Along each flank of a driverless carrier a straight rubber safety edge and two joint caps clip onto this piece, which is fixed to a steel band 28 mm high. From a datum at the vehicle's half length, the band has M5 threads at ±90, ±290 and ±480 mm and a 1 mm seam at 0, the edge's 10 mm lead passes inward at 135 mm on one side, and the neighbouring rails begin at ±561 mm. The edge has a groove 18.2 mm wide at the lips and 19.6 mm behind them, the lips 2.4 mm thick and the groove 5.1 mm deep. The caps have the same lips, but are hollow behind them, 28 mm wide and 16 mm deep. Fitters pull both off by hand, and 80 pieces are needed a year.

Over a metre of constant section with an undercut on both sides is what extrusion is for. Milling two barbs along every length would cost machine time 80 times a year, while a small die is paid once.

The profile in 6063-T6 is 5 mm deep, 18 mm wide at the foot and 19.4 mm over the barbs. Each barb's front slopes back to the face, so rubber and caps ride over it, and its square back holds them. The lips have 0.1 mm of room.

At 1,118 mm it fills the flank and leaves 2 mm to each neighbour for the frame's tolerance. It also bridges the band's seam, with a screw 90 mm to each side.

The heads of the six M5 screws may not stand out of the face, because the groove's floor is only 0.1 mm above it. Countersunk heads would leave no play for the frame's tolerance: a thread 0.2 mm out of place would lift its head by about as much, into the rubber. So button heads, 9.5 mm wide and 2.75 mm high, sit in flat counterbores 12 mm wide and 3 mm deep, over 6.6 mm holes. A thread may then lie 0.8 mm out of place in any direction, and its head still stays 0.25 mm under the face. The screws are M5 x 8 and reach 6 mm beyond the rail's back. Sawing, the six counterbored holes and one 11 mm hole for the lead are all the work left.

The part in CadQuery (millimetres):

```python
"""Side rail."""

import cadquery as cq

SEAM_Y = 560
RAIL_T = 5
RAIL_NECK = 18
RAIL_BARB = 0.7
RAIL_HEAD = 2.5
SIDE_SCREWS_Y = (-480, -290, -90, 90, 290, 480)
SIDE_LEAD_Y = -135
EDGE_PLUG = 10
SCREW_HOLE = 6.6  # for M5, with room for the welded frame's tolerance
SEAT_D, SEAT_DEPTH = 12, 3  # sinks the button head of an M5 x 8, wherever it lies in that room


def rail_section():
    neck, head, step = RAIL_NECK / 2, RAIL_NECK / 2 + RAIL_BARB, RAIL_T - RAIL_HEAD
    half = [(0, neck), (step, neck), (step, head), (step + 0.7, head), (RAIL_T, neck - 0.5)]
    return half + [(x, -y) for x, y in half[::-1]]


rail = (
    cq.Workplane("XZ")
    .polyline(rail_section())
    .close()
    .extrude(SEAM_Y - 1, both=True)
    .copyWorkplane(cq.Workplane("YZ", origin=(RAIL_T, 0, 0)))
    .pushPoints([(y, 0) for y in SIDE_SCREWS_Y])
    .cboreHole(SCREW_HOLE, SEAT_D, SEAT_DEPTH)
    .pushPoints([(SIDE_LEAD_Y, 0)])
    .hole(EDGE_PLUG + 1)
)

result = rail
```
